- Links the two crossing axes of a humanoid's ankle or shoulder. Origin: where the axes meet.
- Drive A turns this part about x. Its flange lies at x = 49: 20 mm pilot, six M5 (first toward z) and two 5 mm dowels (at y = ±21) on a 42 mm circle.
- Drive B is carried along z. Its 72 mm motor flange lies at z = 7 to 17, its 75 mm gear housing below that, and its 52 mm motor reaches z = 41. Leads leave sideways, toward +y, at z = 36. Round the flange, at z = 12.5, it has M4 threads at ±60° and ±120° from x toward y, and 5 mm dowels at 75° and 255°.
- Idle pins, 12 mm across, stand at x = -49 and z = 49.
- Fork plates pass at x = -51 and z = ±51. A fork base sweeps round x, or round z at the shoulder, at 62 mm.
- At the shoulder a guard is held by two M4 at x = 42.5, z = ±21, on either flank.
- Peaks: A 60 N m, B 120 N m; 598 N of body weight.
- Four a year.

Two drives must meet at a right angle in very little room, so I let the block itself be drive B's housing. It is milled from solid 6061-T6; four a year would not pay for a casting pattern.

Drive B slides in, gear end last, and its flange sits in a 72 mm bore with a 4 mm wall. Two radial dowels take its torque: 120,000 / 72 = 1.7 kN each. Countersunk screws only hold it in.

Drive A's flange meets a flat pad. The six screw heads bear on 4.5 mm of metal inside the pad. The far pad has 9 mm holes opposite them, so screws and key go through before drive B is fitted.

The motor end narrows to 64 mm. Its farthest corner is √(49² + 32²) = 58.5 mm from the origin, inside the fork base's 62. A 16 mm window passes the leads. Guard threads on both flanks let one part serve left and right.

The part in build123d (millimetres):

```python
"""Cross. Holds one drive along z, and is bolted by its +x pad to the flange of another. Its end and the far pad take trunnions.
z = 0 is where the motor flange of the drive inside begins; the two axes meet at z = -7."""

from math import cos, radians, sin
from types import SimpleNamespace as Sizes
from build123d import *

PITCH = {1.6: 0.35, 2: 0.4, 2.5: 0.45, 3: 0.5, 4: 0.7, 5: 0.8}
CLEAR = {1.6: 1.8, 2: 2.4, 2.5: 2.9, 3: 3.4, 4: 4.5, 5: 5.5}
SUNK_HEAD = {3: 6.72, 4: 8.96, 5: 11.2}  # ISO 10642
LEAD_IN = 0.5
DOWEL_LEAD_IN = 0.3
DOWEL_SLIDE = 0.02  # a hole reamed E7 slides over a dowel that is pressed in the other piece
SMALL = Sizes(
    name="Small", reducer="Small", motor="Small", od=54, seat=52, sleeve=58, head=37, head_t=7, pilot=12, neck=24, seal=30, lip=4, bearing=(20, 36, 8), nut=(26, 30), hub_out=3,
    ring=50, ring_t=6, cup=35, cup_l=23.5, boss=23, cup_bore=6, stator=38, stator_l=14, rotor=22, watts=50, shaft="Rotor shaft", tail=(38, 11), taper=0, window=48, read_at=-45,
    output=Sizes(m=4, n=4, circle=29, start=45, dowel=4, dowel_at=0), stack=Sizes(m=3, n=4, circle=44, start=0, length=45, dowel=(3, 16), dowel_at=22.5),
    flex=Sizes(m=3, n=4, circle=13, start=0, length=10), radial=Sizes(m=3, angles=(45, 135, 225, 315), z=5, grip=5, dowel=(4, 8), dowel_at=67.5), cap_screws=None,
    foot=Sizes(m=4, reach=40, width=38, depth=30, spread=(24, 16)), fork=Sizes(name="Small", reach=43, width=36, front=30, back=30, ear=44, idle=60, boss=0, heads="Button"))
MEDIUM = Sizes(
    name="Medium", reducer="Medium", motor="Medium", od=65, seat=62, sleeve=68, head=43, head_t=7, pilot=12, neck=28, seal=35, lip=4, bearing=(25, 41, 8), nut=(31, 35), hub_out=3,
    ring=60, ring_t=6.5, cup=43, cup_l=26.5, boss=27, cup_bore=8, stator=38, stator_l=22, rotor=22, watts=60, shaft="Medium rotor shaft", tail=(38, 8), taper=0, window=53, read_at=-45,
    output=Sizes(m=4, n=4, circle=34, start=45, dowel=4, dowel_at=90), stack=Sizes(m=4, n=4, circle=54, start=0, length=50, dowel=(3, 16), dowel_at=22.5),
    flex=Sizes(m=4, n=6, circle=16, start=0, length=12), radial=SMALL.radial, cap_screws=None,
    foot=Sizes(m=4, reach=44, width=48, depth=32, spread=(24, 16)), fork=Sizes(name="Elbow", reach=50, width=44, front=24, back=39, ear=54, idle=70, boss=5, heads="Button"))
LARGE = Sizes(
    name="Large", reducer="Large", motor="Large", od=75, seat=72, sleeve=80, head=53, head_t=8, pilot=20, neck=35, seal=45, lip=5, bearing=(30, 55, 10), nut=(38, 42), hub_out=3,
    ring=70, ring_t=7.5, cup=51, cup_l=29, boss=34, cup_bore=12, stator=45, stator_l=14, rotor=27, watts=80, shaft="Rotor shaft", tail=(39, 8), taper=9, window=29, read_at=0,
    output=Sizes(m=5, n=6, circle=42, start=0, dowel=5, dowel_at=90), stack=Sizes(m=4, n=6, circle=62, start=30, length=55, dowel=(4, 16), dowel_at=45),
    flex=Sizes(m=4, n=6, circle=21, start=30, length=12), radial=Sizes(m=4, angles=(60, 120, 240, 300, 0, 180), z=5.5, grip=6, dowel=(5, 10), dowel_at=75), cap_screws=None,
    foot=Sizes(m=5, reach=62, width=56, depth=40, spread=(38, 22)))
STRONG = Sizes(**vars(LARGE) | dict(motor="Strong", stator=55, rotor=35, watts=125, tail=(49, 8)))
YAW = Sizes(**vars(LARGE) | dict(name="Yaw", od=86, neck=50, seal=60, bearing=(45, 70, 10), nut=(53, 56), hub_out=6, window=38,
                                 stack=Sizes(**vars(LARGE.stack) | dict(length=30)), cap_screws=Sizes(m=3, n=8, circle=77, start=22.5, length=20)))
HEAVY = Sizes(
    name="Heavy", reducer="Heavy", motor="Heavy", od=90, seat=87, sleeve=95, head=61, head_t=10, pilot=20, neck=45, seal=55, lip=5, bearing=(40, 65, 10), nut=(48, 52), hub_out=3,
    ring=85, ring_t=10, cup=63, cup_l=34, boss=44, cup_bore=16, stator=70, stator_l=18, rotor=46, watts=185, shaft="Heavy rotor shaft", tail=(64, 8), taper=9, window=33, read_at=None,
    output=Sizes(m=5, n=6, circle=52, start=0, dowel=5, dowel_at=90), stack=Sizes(m=4, n=12, circle=75, start=15, length=60, dowel=(4, 20), dowel_at=30),
    flex=Sizes(m=5, n=6, circle=29, start=30, length=12), radial=Sizes(**vars(LARGE.radial) | dict(dowel_at=90)), cap_screws=None,
    foot=Sizes(m=5, reach=62, width=56, depth=44, spread=(38, 26)))
SPIGOT = 2
SEAT_L = 10
CAN_BEARING = (45, 55, 6)
STATOR_Z = 7
CAN_WALL = 3.5
COVER_T = 2
WINDOW_D = 16
for size in (SMALL, MEDIUM, LARGE, STRONG, YAW, HEAVY):
    size.cap_z = size.head_t + 1
    size.bearing_z = size.cap_z + size.lip
    size.housing_z = size.bearing_z + size.bearing[2] - SPIGOT
    size.cup_z = size.bearing_z + size.bearing[2] + size.hub_out
    size.nut_t = size.hub_out - 0.5
    size.crown_bore = max(size.boss, size.bearing[0]) + 1
    size.ring_z = size.cup_z + size.cup_l - size.ring_t
    size.gear = size.cup_z + size.cup_l + SPIGOT
    size.read_r = size.od / 2 - 5
    size.can = size.stator + 2 * CAN_WALL
    size.stator_end = STATOR_Z + size.stator_l
    size.cover_z = size.stator_end + 3
    size.motor_l = size.cover_z + COVER_T + size.tail[1]
    size.cover_screws = Sizes(m=1.6 if size.can == CAN_BEARING[0] else 2, n=3, circle=size.stator + 3.2, start=30)  # a can bearing passes over their heads
CROSS = Sizes(name="Cross", holds=LARGE, on=LARGE, pad=49, width=54, shift=7, end=42)
WAIST_CROSS = Sizes(name="Waist cross", holds=HEAVY, on=YAW, pad=56, width=54, shift=0, end=46)
BLOCK_SCREWS = ((42.5, -28), (42.5, 14))
PAD_LEFT = 4.5
CROSS_WALL = 5
CROSS_WINDOW = 7.5
TRUNNION_D = 12
TRUNNION_FLANGE = Sizes(d=56, t=6, m=4, n=4, circle=46, start=45)
UP = (Align.CENTER, Align.CENTER, Align.MIN)
X = Vector(1, 0, 0)
Y = Vector(0, 1, 0)


def frame(origin, z, x):
    return Plane(origin, x_dir=x, z_dir=z).location


def circle(pattern):
    """The points of a bolt circle."""
    turns = [radians(pattern.start + 360 * i / pattern.n) for i in range(pattern.n)]
    return [(pattern.circle / 2 * cos(t), pattern.circle / 2 * sin(t)) for t in turns]


def on(points, z=0, down=False):
    """Places on the face at height z; down: that face looks toward -z."""
    return [Pos(x, y, z) * Rot(180 * down, 0, 0) for x, y in points]


def around(angles, diameter, z):
    """Places on a cylinder, looking outward."""
    return [Rot(0, 0, a) * Pos(diameter / 2, 0, z) * Rot(0, 90, 0) for a in angles]


def holes(places, d, depth=None):
    with Locations(*places):
        Hole(d / 2, depth)


def tapped(places, m, depth):
    """Blind threads, with the tap drill's run-out under them."""
    holes(places, m, depth)
    holes(places, m - PITCH[m], depth + 2 * PITCH[m])


def tap_depth(m, engaged):
    """The tap's lead goes past the screw's tip."""
    return round(engaged + 1.6 * PITCH[m], 1)


def sunk(places, m, depth):
    with Locations(*places):
        CounterSinkHole(CLEAR[m] / 2, SUNK_HEAD[m] / 2, depth, 90)


def dowel_points(pattern):
    """Two dowels lie opposite each other on a bolt circle."""
    return circle(Sizes(n=2, circle=pattern.circle, start=pattern.dowel_at))


def dowel_holes(places, d, depth):
    """Reamed, with a lead-in."""
    with Locations(*places):
        CounterSinkHole(d / 2, d / 2 + DOWEL_LEAD_IN, depth, 90)


def radial_dowels(size, d, z, at=None):
    """at: their angle on a piece that lies the other way round from the drive."""
    at = at or size.radial.dowel_at
    return around((at, at + 180), d, z)


def radial_holes(size, od, z, angles=None, dowel_at=None):
    """A sleeve's holes over a motor housing's flange. Two fitted dowels take the torque and leave no play; the countersunk screws draw the sleeve on."""
    through = (od - size.seat) / 2 + 1
    sunk(around(angles or size.radial.angles, od, z), size.radial.m, through)
    dowel_holes(radial_dowels(size, od, z, dowel_at), size.radial.dowel[0], through)


def lead_window(od, z, depth=None):
    """In a cross it has a depth, and ends in the drill's point at the floor of the motor's room."""
    place, = around([90], od, z)
    holes([place], WINDOW_D, depth or od / 2 - 10)
    if depth:
        with Locations(place * Pos(0, 0, -depth) * Rot(180, 0, 0)):
            Cone(WINDOW_D / 2, 0, 0.3 * WINDOW_D, align=UP, mode=Mode.SUBTRACT)


def pad_screws(cross):
    """The heads of the six screws in a cross's +x pad."""
    return [Pos(cross.pad - PAD_LEFT, y, z - cross.shift) * Rot(0, -90, 0) for z, y in circle(cross.on.output)]


def cross_neck(cross):
    """Across the round end that houses the motor."""
    return cross.holds.can + 2 + 2 * CROSS_WALL


cross = CROSS

size, out = cross.holds, cross.on.output
room, half = size.motor_l + 0.5, out.circle / 2 + 7
with BuildPart() as body:
    for d, top in ((size.sleeve, SEAT_L + 3), (cross_neck(cross), half - cross.shift)):
        with BuildSketch() as outline:
            Circle(d / 2)
            Rectangle(2 * cross.pad, cross.width)
            fillet([v for v in outline.vertices() if abs(abs(v.Y) - cross.width / 2) < 0.1 and abs(v.X) < cross.pad], 9)
        extrude(amount=top)
    Cylinder(cross_neck(cross) / 2, cross.end, align=UP)
    with BuildSketch():
        Rectangle(2 * cross.pad, cross.width)
        Circle(size.od / 2 + 0.25, mode=Mode.SUBTRACT)
    extrude(amount=-half - cross.shift)
    holes([Pos()], size.seat, SEAT_L + 0.2)
    with Locations(*on([(0, 0)], down=True)):
        CounterSinkHole(size.can / 2 + 1, size.can / 2 + 1.1, room, 90)
        CounterSinkHole(size.seat / 2, size.seat / 2 + LEAD_IN, SEAT_L, 90)
    with Locations(Pos(0, 0, cross.end), *around([180], 2 * cross.pad, -cross.shift)):
        CounterSinkHole(TRUNNION_D / 2, TRUNNION_D / 2 + LEAD_IN, 14, 90)
    with Locations(*around([0], 2 * cross.pad, -cross.shift)):
        CounterSinkHole(cross.on.pilot / 2, cross.on.pilot / 2 + LEAD_IN, 16, 90)
    dowel_holes([frame((cross.pad, y, z - cross.shift), X, Y) for z, y in dowel_points(out)], out.dowel + DOWEL_SLIDE, out.dowel + 1)
    holes(pad_screws(cross), CLEAR[out.m], PAD_LEFT)
    with Locations(*pad_screws(cross)):
        Cylinder(4.5, 2 * cross.pad, align=UP, mode=Mode.SUBTRACT)  # the screws and their key pass the far pad
    radial_holes(size, size.sleeve, size.radial.z, size.radial.angles[:4])
    lead_window(cross_neck(cross), size.window, CROSS_WINDOW)
    if cross is CROSS:
        tapped([frame((x, s * cross.width / 2, z), Y * s, X) for s in (-1, 1) for x, z in BLOCK_SCREWS], 4, tap_depth(4, 6))
    if cross is WAIST_CROSS:
        holes(on(circle(TRUNNION_FLANGE), cross.end), TRUNNION_FLANGE.m, cross.end - room + 1)

result = body.part
```
